A drone battery stands 24 round cells upright, each 21.2 mm across, 70.2 long and 70 g, and needs one of these at either end of the block to keep them in place and apart. The cells form six rows of four at 22.5 mm, set by the copper strips that join their ends; the case inside is 136.5 x 91.5 mm with 12 mm corner radii, and a 2 mm sensing lead has to pass 64.5 mm from the middle on the long centre line. Landings reach 15 g, every gram counts in the air, and 60 are needed a year.

Between neighbouring cells only 1.3 mm is free, and the holder must insulate. PA12, sintered flat so that the bores come out round, does both without a mould.

The plate is 136 x 91 mm, 0.25 mm clear of the case all round, and 8 mm high. Its 24 bores are 21.6 mm across: 0.2 mm a side for glue, and 0.9 mm of wall between cells.

Height sets the glue area. In a landing a cell pulls with 0.07 kg x 147 m/s² = 10 N on about 530 mm² of bond, only 0.02 MPa, so 8 mm is ample; it mainly keeps the cells upright.

Where four cells meet, the material does nothing. Fifteen holes of 7.6 mm take it out and leave 1.3 mm to each bore. The plate then weighs about 22 g. A 4 mm hole near one end passes the sensing lead, and the same piece serves top and bottom.

The model, in CadQuery:

```python
"""Cell holder."""

import cadquery as cq

CELL_D = 21.2
CELL_PITCH = 22.5
CELLS = (6, 4)
PACK_ROOM = 12
HOLDER_H = 8
BALANCE_WAY = (-64.5, 0)


def pack_outline(radius):
    """The outline that keeps this distance from the outer cells' axes."""
    return (
        cq.Sketch()
        .rect((CELLS[0] - 1) * CELL_PITCH + 2 * radius, (CELLS[1] - 1) * CELL_PITCH + 2 * radius)
        .vertices()
        .fillet(radius)
    )


holder = (
    cq.Workplane("XY")
    .placeSketch(pack_outline(PACK_ROOM - 0.25))
    .extrude(HOLDER_H)
    .faces(">Z")
    .workplane(origin=(0, 0, HOLDER_H))
    .rarray(CELL_PITCH, CELL_PITCH, CELLS[0], CELLS[1])
    .hole(CELL_D + 0.4)
    .pushPoints([BALANCE_WAY])
    .hole(4)
    .rarray(CELL_PITCH, CELL_PITCH, CELLS[0] - 1, CELLS[1] - 1)
    .hole(2 * 3.8)
)

result = holder
```
